A trolley under an IPE 80 rail is guided by rollers on the rail's web. Design the support that carries one roller from the trolley's deck, round the lower flange. Heights count from the deck's top, distances from the rail's middle. The flange lies between 23 and 28.2 mm high and reaches out to 23 mm. The roller, 40 mm across, turns about an upright axis at 21.9 mm; its pin needs a flat seat at 46 mm high and is held by an M6 screw from above. The deck offers two 7.5 mm holes, at 37 and 50 mm, for M6 screws from below. The roller is pushed away from the web with up to 400 N, at 53.5 mm high. Its distance from the web must be adjustable on site. Yearly need: 240.

The part has to reach up past the flange's edge and then back over it, so I cut it as a flat profile from 12.7 mm S235 plate, standing across the rail. Its inner edge is at 31 mm, 8 mm clear of the flange. The nose above runs in to 13 mm and stays 3.8 mm over the flange.

Foot and top are faced parallel after cutting, because they set the roller's axis upright. All three M6 holes are tapped 14 mm deep. The M6 screws have 0.75 mm of play each way in the deck's holes, and that is the adjustment.

The push of 400 N tips the arm about its foot by 400 x 53.5 = 21 N m. The foot is 26 mm wide, which keeps the inner screw's pull to about 950 N. The weakest place is the nose at the pin's hole, with about 30 MPa.

The part in CadQuery (millimetres):

```python
"""Roller arm. It reaches over the rail's flange. x counts from the rail's middle; y is the height, with the deck's top at 559; z runs along the rail."""

import cadquery as cq

RAIL_WEB = 3.8
DECK_Z = 559
ROLLER_X = RAIL_WEB / 2 + 20
ROLLER_Z = 607
ROLLER_COLLAR = 2
ROLLER_ARM = [(31, DECK_Z), (57, DECK_Z), (57, 574), (38, ROLLER_Z - ROLLER_COLLAR), (13, ROLLER_Z - ROLLER_COLLAR), (13, 591), (31, 591)]
ROLLER_ARM_T = 12.7
ROLLER_ARM_SCREWS = (37, 50)
ROLLER_ARM_THREAD = 14

result = (
    cq.Workplane("XY", origin=(0, 0, -ROLLER_ARM_T / 2))
    .polyline(ROLLER_ARM)
    .close()
    .extrude(ROLLER_ARM_T)
    .edges("|Z")
    .edges(cq.selectors.NearestToPointSelector((*ROLLER_ARM[-1], 0)))
    .fillet(3)
    .copyWorkplane(cq.Workplane("XZ", origin=(ROLLER_X, ROLLER_Z - ROLLER_COLLAR, 0)))
    .circle(6 / 2)
    .cutBlind(ROLLER_ARM_THREAD)
    .copyWorkplane(cq.Workplane("XZ", origin=(0, DECK_Z, 0)))
    .pushPoints([(x, 0) for x in ROLLER_ARM_SCREWS])
    .circle(6 / 2)
    .cutBlind(-ROLLER_ARM_THREAD)
)
```
